**Job:** hold a starter battery down on its tray in a generator that is wheeled over kerbs.

**Requirements**, from the middle of the tray's upper face:
- Battery 197 long, 131 wide, 155 mm high, 9.5 kg, standing centred on the tray
- Terminal posts up to 19.5 mm in diameter on its top, at ±75 mm along and 40 mm to one side; keep metal well away from them
- Two M6 studs on the tray, at ±118 mm along, each with a 7.5 mm weld collar and a nut with a 14.2 mm flange
- The tray ends at ±131 mm
- A rubber strip, 30 mm wide and 4 mm thick, lines the hold-down over the battery's top and upper ends, and is to be squeezed to 3.5 mm
- Jolts of three times the battery's weight
- Removable with one spanner; 400 a year

The studs stand beyond the battery's two ends, so the simplest hold-down is a hat-shaped strap over its length. It is DC01 sheet, 2 mm thick and 30 mm wide to match the rubber, laser cut, folded four times, stiffened with a welded rib and powder coated.

Inside it measures 204 x 158.5 mm: the battery plus 3.5 mm of squeezed rubber at each end and on top. Running along the middle, its edge stays 15 mm from the posts.

The feet end flush with the tray. Their 9 mm holes pass over the studs' weld collars, so the feet lie flat, and the nut flanges clear the bends by about 5 mm.

A jolt pulls with 9.5 x 9.81 x 3 = 280 N, 140 N a foot. At 15 mm from stud to leg that gives 2,100 / 20 mm³ = 105 MPa. DC01 may yield from 140 MPa, so the feet bear the jolt.

The rubber's squeeze could be the greater load. Solid rubber, with a modulus of about 4 MPa, presses with 0.5 MPa when squeezed by an eighth. Over 30 x 197 mm that is 3,000 N, or 1,500 N and 1,100 MPa a foot: the strap would bend long before the strip was down to 3.5 mm. So the strip is soft closed-cell EPDM sponge, 30 x 4 mm, which presses with 35 kPa at most even when squeezed by a quarter. That is 210 N, less than the jolt, and the two don't add up, because a jolt first lifts the battery's load off the tray.

Soft sponge spreads the load over the 204 mm of the strap's top. On a plain top 210 N would cause a bow of up to 5.5 mm, which would leave the strip's middle unsqueezed, and the jolt would give up to 280 x 204 / 8 = 7,100 Nmm, or 360 MPa. So a rib of the same 2 mm sheet, 15 mm high and 196 mm long, is welded upright along the middle of the top before coating, and ends 2 mm short of the bends. With it the jolt gives about 46 MPa and the bow stays below 0.1 mm; the rib stands 29 mm from the posts. The squeeze is still to be tested.

CAD program (OpenSCAD, mm):

```openscad
// Battery strap.

$fn = 96;

TANK_T = 2;
STUD_HOLE = 9;
BATTERY = [197, 131, 155];
BATTERY_STUDS = 236;
BATTERY_TRAY_L = 262;
STRAP_W = 30;
PAD_FITTED = 3.5;  // soft closed-cell EPDM sponge, 4 thick when free
RIB_L = 196;  // ends short of the bends
RIB_H = 15;

inside = BATTERY[0] + 2 * PAD_FITTED;
height = BATTERY[2] + PAD_FITTED;
span = BATTERY_TRAY_L;
width = STRAP_W;
t = TANK_T;
holes = BATTERY_STUDS;
d = STUD_HOLE;

x = inside / 2;
r_out = 2 * t;  // outside of the bends
r_in = t;  // inside of the bends
eps = 0.01;

function arc(c, r, from, to, n = $fn / 4) =
    [for (i = [0:n]) let (a = from + (to - from) * i / n) c + r * [cos(a), sin(a)]];

module strap() {
    top = [x - r_in, height - r_in];  // centre of the top bend
    foot = [x + r_out, r_out];  // centre of the foot bend
    half = concat(
        arc(top, r_in, 90, 0),
        arc(foot, r_out, 180, 270),
        [[span / 2, 0], [span / 2, t]],
        arc(foot, r_in, 270, 180),
        arc(top, r_out, 0, 90)
    );
    other_half = [for (i = [len(half) - 1:-1:0]) [-half[i][0], half[i][1]]];

    rotate([90, 0, 0])
        linear_extrude(width, center = true)
            polygon(concat(half, other_half));
}

module studs() {
    for (side = [-1, 1])
        translate([side * holes / 2, 0, -eps])
            cylinder(d = d, h = t + 2 * eps);
}

// stiffens the top; welded on before coating
module rib() {
    translate([-RIB_L / 2, -t / 2, height + t - eps])
        cube([RIB_L, t, RIB_H + eps]);
}

union() {
    difference() {
        strap();
        studs();
    }
    rib();
}
```
